Each end of a log grapple's hydraulic cylinder swings on a 60 mm pin between two jaw plates, 177 mm apart, with 3 mm of side room wanted at each. This part is the bearing housing at that end. It holds two hardened bushes, 70 mm outside and 55 mm long, and a dirt seal in a 5 mm deep seat at each end. One G1/8 nipple at mid-length greases both bushes and stands inside a round guard with a 48 mm foot. The cylinder's end piece meets the housing from the side. It pushes with up to 332 kN and pulls with up to 206 kN. 600 are made a year for outdoor use.

The plates less the side room give a length of 171 mm. With seals and bushes in place, 51 mm stays free between the bushes as a grease chamber, so one nipple feeds both.

It is turned from S355 tube, 110 mm outside, and welded to the cylinder's end piece. The 70 mm bore is finished and honed after that, because the weld draws it out of round. In a pull the two 20 mm walls share 206 kN. Less the flat and the nipple's hole they have about 6,400 mm², which gives 32 MPa.

A milled flat, 49 mm from the axis and 50 mm square, seats the guard and leaves 14 mm of wall for the nipple's thread.

The model, in build123d:

```python
"""Cylinder eye."""

from math import radians, tan
from build123d import *

PIN_D = 60
BUSH_WALL = 5
SIDE_GAP = 3
LEAD_IN = 1
FRAME_T, FRAME_Y = 15, 230
BOSS_LONG = 51
CUP_D = 40
CUP_FOOT = 4
NIPPLE_D = 9.73
LUG_T = 20
LUG_Y = FRAME_Y - FRAME_T - BOSS_LONG - SIDE_GAP  # outer faces of the side lugs
MIDDLE_LUG_Y = -36  # its far face
EYE_D, EYE_FLAT, EYE_FLAT_W, EYE_L = 110, 49, CUP_D + 2 * CUP_FOOT + 2, LUG_Y - LUG_T - MIDDLE_LUG_Y - 2 * SIDE_GAP


def turn(profile, mode=Mode.ADD):
    """Revolves (diameter, z) corners about Z in the part that is being built."""
    revolve(Face(Wire.make_polygon([(d / 2, 0, z) for d, z in profile])), Axis.Z, mode=mode)


def tube_profile(d, bore, length, edge=LEAD_IN):
    return [(bore + 2 * edge, 0), (d - 2 * edge, 0), (d, edge), (d, length - edge), (d - 2 * edge, length), (bore + 2 * edge, length), (bore, length - edge), (bore, edge)]


def drill(at, along, d, depth, point=0):
    """A hole in the part that is being built; point is the angle of the drill's tip."""
    tip = d / 2 / tan(radians(point / 2)) if point else 0
    section = Face(Wire.make_polygon([(0, 0, 0), (d / 2, 0, 0), (d / 2, 0, depth), (0, 0, depth + tip)]))
    add(Plane(at, z_dir=along) * Solid.revolve(section, 360, Axis.Z), mode=Mode.SUBTRACT)


with BuildPart() as eye:
    turn(tube_profile(EYE_D, PIN_D + 2 * BUSH_WALL, EYE_L))
    with Locations((0, EYE_FLAT, EYE_L / 2)):
        Box(EYE_D, EYE_D, EYE_FLAT_W, align=(Align.CENTER, Align.MIN, Align.CENTER), mode=Mode.SUBTRACT)
    drill((0, EYE_D / 2, EYE_L / 2), (0, -1, 0), NIPPLE_D, EYE_D / 2)

result = eye.part
```
